- Opens, meters and shuts the flow of grain from a drone's hopper.
- It turns about a fixed 32 mm journal. Angles and radii are from that axis.
- It lies in a slot 2.0 mm high, between a smooth deck and the hopper floor, inside a rim of 99.2 mm radius.
- Floor and deck have two openings, each 60° wide between radii 48.5 and 82, centred at 90° and 270°.
- A servo pinion, module 2 with 24 teeth, stands 120 mm away at −41.25°. It can turn 270° and gives 2.5 N m.
- Up to 0.7 m of grain at 0.75 kg/L rests on it. Peak torque at the gate: 9 N m.
- Abrasive seed and fertiliser, damp.
- 1,000 a year.

Everything here is flat, so a laser cuts the whole part from 1.5 mm aluminium sheet: bore, ports and teeth. That leaves 0.5 mm of play in the slot. Grain would soon scour bare aluminium, so the plate is hard anodised.

The ports copy the floor's openings. A turn of 64° shuts them with 4° of overlap. The pinion's distance gives 96 teeth on a full circle, a ratio of 4, and the servo's 270° becomes 67.5°, which is just enough.

Only 22 teeth are cut, which covers the stroke with spares at both ends. The rest of the edge is a plain rim.

The grain weighs on the openings with about 23 N. The plate rubs on the grain above and on the deck below. At a friction of 0.5 on each face that takes 1.6 N m, so most of the servo's torque is left to free a jammed grain. At 9 N m the teeth see 94 N, roughly 70 MPa.

The model, in build123d:

```python
"""Gate."""

import functools
import math
from build123d import *

PORT_R = (48.5, 82)
PORT_ANGLE = 60
GATE_MODULE = 2
GATE_TEETH = 96
GATE_T = 1.5
JOURNAL_D = 32
ADD = Mode.ADD
CUT = Mode.SUBTRACT
UP, DOWN = (0, 0, 1), (0, 0, -1)
piece = functools.cache


def tan(degrees):
    return math.tan(math.radians(degrees))


def polar(radius, degrees):
    return radius * math.cos(math.radians(degrees)), radius * math.sin(math.radians(degrees))


def anticlockwise(points):
    area = sum(a[0] * b[1] - a[1] * b[0] for a, b in zip(points, [*points[1:], points[0]]))
    return list(points) if area > 0 else list(points)[::-1]


def inset(points, by):
    """The polygon with each side moved inward."""
    ring, moved = [Vector(*p) for p in anticlockwise(points)], []
    for before, here, after in zip([ring[-1], *ring], ring, [*ring[1:], ring[0]]):
        m, n = (Vector(UP).cross(side.normalized()) for side in (here - before, after - here))
        moved.append(tuple(here + (m + n) * (by / (1 + m.dot(n))))[:2])
    return moved


def sector(radii, angles, radius=0, grow=0):
    """Part of a ring with round corners, grown all round."""
    (r0, r1), (a0, a1) = (radii[0] - grow, radii[1] + grow), angles
    more0, more1 = math.degrees(math.asin(grow / r0)), math.degrees(math.asin(grow / r1))
    with BuildSketch() as sketch:
        with BuildLine():
            ThreePointArc(polar(r1, a0 - more1), polar(r1, (a0 + a1) / 2), polar(r1, a1 + more1))
            Line(polar(r1, a1 + more1), polar(r0, a1 + more0))
            ThreePointArc(polar(r0, a1 + more0), polar(r0, (a0 + a1) / 2), polar(r0, a0 - more0))
            Line(polar(r0, a0 - more0), polar(r1, a0 - more1))
        make_face()
        if radius:
            fillet(sketch.vertices(), radius + grow)
    return sketch.sketch


def drafted(outline, start, end, draft):
    """A prism from z = start to z = end that narrows as it goes; outline is a polygon or a sketch."""
    high = abs(end - start)
    if isinstance(outline, list):
        near = [(*p, start) for p in anticlockwise(outline)]
        far = [(*p, end) for p in inset(outline, high * tan(draft))]
        sides = [(near[k - 1], near[k], far[k], far[k - 1]) for k in range(len(near))]
        return Solid(Shell([Face(Wire.make_polygon(corners)) for corners in (near, far, *sides)])).fix()
    face = outline.face() if end > start else outline.face().mirror(Plane.XZ)
    face = face if face.normal_at().Z > 0 else -face
    solid = Solid.extrude_taper(face, (0, 0, high), draft) if draft else Solid.extrude(face, (0, 0, high))
    return Location((0, 0, start), (0 if end > start else 180, 0, 0)) * solid


def pad(outline, start, end, draft=0.0, mode=ADD, on=Plane.XY):
    """Extrudes an outline along the normal of a plane, with draft."""
    add(on * drafted(outline, start, end, draft), mode=mode)


def pegs(places, d, start, end, draft=0.0, mode=ADD, on=Plane.XY):
    """Round bosses or cored holes, d across at start."""
    high, way = abs(end - start), UP if end > start else DOWN
    planes = [Plane((*at, start), z_dir=way) for at in places]
    add([on * (Solid.make_cone(d / 2, d / 2 - high * tan(draft), high, p) if draft else Solid.make_cylinder(d / 2, high, p)) for p in planes], mode=mode)


def holes(places, d, start, end, on=Plane.XY):
    pegs(places, d, start, end, mode=CUT, on=on)


def toothed(module, teeth, first=0, last=None, backlash=0.15):
    """An involute spur gear with a tooth on +X; first to last gives a toothed sector on a plain rim."""
    pitch_r, step = module * teeth / 2, 360 / teeth
    base_r, tip_r, root_r = pitch_r * math.cos(math.radians(20)), pitch_r + module, pitch_r - 1.25 * module
    involute = lambda r: math.degrees(math.sqrt(max(r * r / base_r ** 2 - 1, 0)) - math.acos(min(base_r / r, 1)))
    half = lambda r: step / 4 - math.degrees(backlash * module / 4 / pitch_r) + involute(pitch_r) - involute(r)
    low_r, last = max(base_r, root_r), teeth - 1 if last is None else last
    with BuildSketch() as gear:
        with BuildLine():
            for k in range(first, last + 1):
                middle, following = k * step, (k + 1 if k < last else first + teeth) * step
                for way in (-1, 1):
                    ThreePointArc(*[polar(r, middle + way * half(r)) for r in (low_r, pitch_r, tip_r)])
                    if low_r > root_r:
                        Line(polar(root_r, middle + way * half(low_r)), polar(low_r, middle + way * half(low_r)))
                Line(polar(tip_r, middle - half(tip_r)), polar(tip_r, middle + half(tip_r)))
                ThreePointArc(polar(root_r, middle + half(low_r)), polar(root_r, (middle + following) / 2), polar(root_r, following - half(low_r)))
        make_face()
    return gear.sketch


PORTS = [(middle - PORT_ANGLE / 2, middle + PORT_ANGLE / 2) for middle in (90, 270)]


@piece
def make_gate():
    with BuildPart() as gate:
        pad(toothed(GATE_MODULE, GATE_TEETH, -13, 8, 0.3), 0, GATE_T)
        holes([(0, 0)], JOURNAL_D + 0.3, 0, GATE_T)
        for angles in PORTS:
            pad(sector(PORT_R, angles, 4), 0, GATE_T, mode=CUT)
    return gate.part


result = make_gate()
```
